Two cable connectors sit side by side on a machined flat of a motor housing, 40 mm between centres. Each needs a seal under its flange, against coolant mist and water jets.

Datum is the connector's axis. The flange is 38.1 mm square and 3.2 mm thick, with 3.4 mm holes for four M3 screws on a 29.4 mm square. Behind it a 28.6 mm round tail goes into a 29.5 mm hole in the housing. The screws' tapped holes go right through the housing's wall, so the screws are put in with thread sealant. The screws take up some play, so a flange can sit 0.2 mm off centre. Both connectors use the same seal; that makes 6,000 a year.

Flange and housing are both flat and stiff, and four screws pull them together close to the hole, so a flat gasket is enough between them. It can't stop water that creeps under a screw's head and down its thread; the sealant does that. Nitrile rubber stands up to coolant and oil. At 1 mm thick it can be drawn down to about 0.8 mm, a squeeze of 20 %, and still make up for small errors in flatness.

The outside is 39 mm square. That is 0.45 mm more than the flange on each side, so the flange's edge is covered even when it sits off centre, and 1 mm still remains between neighbours. The corners are rounded about the screw centres at 4.8 mm.

The middle hole is 29.5 mm, like the housing's, so no rubber hangs into the tail's path. The screw holes are 3.4 mm, and 4.3 mm of rubber remains between each and the middle hole, which is the sealing width at its narrowest.

A steel-rule die cuts the outline and all five holes in one stroke.

The model, in CadQuery:

```python
"""Receptacle gasket."""

import cadquery as cq

M3_HOLE = 3.4
GASKET_T = 1
SOCKET_SCREWS = 29.4
SOCKET_HOLE = 29.5
SOCKET_GASKET = 39

result = (
    cq.Workplane("XY")
    .rect(SOCKET_GASKET, SOCKET_GASKET)
    .extrude(GASKET_T)
    .edges("|Z")
    .fillet((SOCKET_GASKET - SOCKET_SCREWS) / 2)
    .cut(cq.Workplane("XY").circle(SOCKET_HOLE / 2).extrude(GASKET_T))
    .cut(
        cq.Workplane("XY")
        .rarray(SOCKET_SCREWS, SOCKET_SCREWS, 2, 2)
        .circle(M3_HOLE / 2)
        .extrude(GASKET_T)
    )
)
```
